- Holds the inner end of the pivot screw on which a cart's suspension arm rocks by about 3 degrees each way.
- It is fixed in a 3 mm mild steel cheek. Datum: the cheek's face toward the arm. Nothing may stand proud of it, as the arm's bush runs 0.5 mm away.
- The screw is ISO 7379, 12 x 80: ground shoulder 12 mm, then a 3.7 mm neck and M10 thread, 16 mm long in all.
- A second cheek carries the screw's head end; its outer face is 70 mm from the datum. The head must not clamp that cheek.
- Radial load about 200 N, from a laden wheel under full drive.
- Exposed to floor dirt thrown up by the wheels.
- Two per cart, 400 a year.

The screw's shoulder has to be located, not just its thread, or the pivot would rock in the thread's clearance. So the socket has a 12 mm bore with a floor, and the M10 thread lies behind it.

The bore's depth follows from the screw. Of the 80 mm shoulder, 70 reach from the datum to the far cheek's outer face, and 0.5 keeps the head off it. That leaves 9.5 mm. The thread's tip then ends 25.5 mm deep, so the socket is 26 long.

It is turned from mild steel bar because it is welded to a mild steel cheek. A 20 mm pilot, 3 long, fills the cheek's thickness and ends flush with the datum. Behind it the body steps up to 24 mm, which sets the depth and gives the weld an edge. Load on the bore is small: 200 N over 12 x 9 mm is about 2 MPa.

The model, in CadQuery:

```python
"""Pivot socket. Welded into the inner cheek. The pivot screw's ground shoulder sits in its bore and is drawn down on the bore's floor."""

import cadquery as cq

PLATE = 3
PIVOT_D = 12
BOSS_D = 24
PIVOT_THREAD = (10, 16)
SOCKET_PILOT, SOCKET_L, SOCKET_DEEP = 20, 26, 9.5


def turned(*corners):
    """Half section (radius, z) of a round piece."""
    return cq.Workplane("XZ").polyline(corners).close()


r, pilot, bore, tap = BOSS_D / 2, SOCKET_PILOT / 2, PIVOT_D / 2, PIVOT_THREAD[0] / 2
result = turned(
    (bore + 0.5, 0),
    (pilot - 0.5, 0),
    (pilot, -0.5),
    (pilot, -PLATE),
    (r, -PLATE),
    (r, -SOCKET_L),
    (tap, -SOCKET_L),
    (tap, -SOCKET_DEEP),
    (bore, -SOCKET_DEEP),
    (bore, -0.5),
).revolve(360, (0, 0, 0), (0, 1, 0))
```
